- Covers a belt drive on the side of a robot's wrist.
- Datum: the wrist's bend axis, in the flat side face of the wrist fork. x runs back along the arm, height outward.
- Face outline: R44.1 round x = 0 and x = 149, joined by straight sides and cut square at x = 187.1. From there the fork's cast sides widen by 1 degree, to R45 and x = 188 in its middle plane, 52 mm below the face.
- M4 threads, 11 deep, at x = 88 and 148, y = ±40.
- Inside: a 34.7 mm pulley at x = 0, whose hub and shaft end 21.5 mm high; one at x = 90, 15.5 high; the belt round both; a 38 mm motor end at x = 142.4, 4 high; a 6 mm plug at x = −37, 3 high.
- A foam strip, 2.5 mm wide and 1.5 thick, seals the joint.
- Spatter, dust, knocks against fixtures; IP54. It is opened for belt work.
- 400 a year.

The wrist has to get into corners, so the cover follows the face's oval, and is only as high as the pulley asks: 21.5 + 1 of clearance + 2.5 of skin = 25 mm. The outer edge is rounded by 8 mm so that it slides off fixtures. The cover is R44.5, so a square rim would stand 0.4 mm over the face's edge all round, a lip that can catch on them. A 0.5 mm chamfer round the rim's outer edge turns the lip into a slope that starts 0.1 mm inside the face's edge; 1 mm of rim still seats outside the foam.

I mill it from 6061 plate in two set-ups, which needs no mould. The walls are 4 mm. The rim has a rebate 2.5 mm wide and 1 mm deep for the foam. The metal outside it seats on the fork, so the screws can't crush the strip, which is squeezed by a third.

The four screws stand outside the seal, in bosses that bulge into the hollow. Open notches bring their heads down to 8 mm above the face, so short M4 screws do. The wall behind each notch is 1.5 mm, and at the rebate only 1.25 mm stays beside each screw hole.

CAD program (CadQuery, mm):

```python
"""Front cover."""

import math
import cadquery as cq

CLEARANCE = {3: 3.4, 4: 4.5, 5: 5.5, 6: 6.6, 8: 9, 10: 11, 12: 13.5, 14: 15.5}

FORK_RADIUS = 45
FORK_SPAN = 149
FORK_BACK = 188
COVER_SCREWS = [(x, s * 40) for x in (88, 148) for s in (-1, 1)]


def wrist_outline(inset=0):
    """The fork's oval in its middle plane, cut square at the back; the cover's outlines are inset from it."""
    back = FORK_BACK - inset
    return (
        cq.Sketch()
        .push([(FORK_SPAN / 2, 0)])
        .slot(FORK_SPAN, 2 * (FORK_RADIUS - inset))
        .reset()
        .push([((back - 60) / 2, 0)])
        .rect(back + 60, 120, mode="i")
        .reset()
    )


COVER_HEIGHT, COVER_EDGE, COVER_SKIN, COVER_WALL, COVER_SEAT, COVER_BOSS = 25, 8, 2.5, 4, 8, 12
COVER_CHAMFER = 0.5  # the fork's draft leaves its face 0.4 smaller all round than the cover; the rim starts inside it
REBATE_DEPTH = 1
REBATE_WIDTH = 2.5


def cover_outline():
    return wrist_outline(0.5).vertices(">X").fillet(9).reset()


def cover_hollow(screws, wider=0):
    """The belt's room, round the bosses of the screws."""
    boss = COVER_BOSS - 2 * wider
    return (
        wrist_outline(0.5 + COVER_WALL - wider)
        .push([cq.Location((x, y, 0), (0, 0, 1), math.copysign(90, y)) for x, y in screws])
        .circle(boss / 2, mode="s")
        .reset()
        .vertices("not <X")
        .fillet(6.5 + wider)
        .reset()
    )


def cover_rebate(screws):
    return cover_hollow(screws, REBATE_WIDTH)


def oval_cover(screws):
    hollow = (
        cq.Workplane("XY")
        .placeSketch(cover_hollow(screws))
        .extrude(COVER_HEIGHT - COVER_SKIN)
        .faces(">Z")
        .edges()
        .fillet(3)
    )
    rebate = cq.Workplane("XY").placeSketch(cover_rebate(screws)).extrude(REBATE_DEPTH)
    return (
        cq.Workplane("XY")
        .placeSketch(cover_outline())
        .extrude(COVER_HEIGHT)
        .faces(">Z")
        .edges()
        .fillet(COVER_EDGE)
        .faces("<Z")
        .edges()
        .chamfer(COVER_CHAMFER)
        .cut(hollow)
        .cut(rebate)
    )


cover_notches = (
    cq.Workplane("XY")
    .workplane(offset=COVER_SEAT)
    .pushPoints([(x, y + math.copysign(8, y)) for x, y in COVER_SCREWS])
    .slot2D(25, 9, 90)
    .extrude(COVER_HEIGHT)
)
cover_holes = (
    cq.Workplane("XY")
    .pushPoints(COVER_SCREWS)
    .circle(CLEARANCE[4] / 2)
    .extrude(COVER_HEIGHT)
)

result = oval_cover(COVER_SCREWS).cut(cover_notches).cut(cover_holes)
```
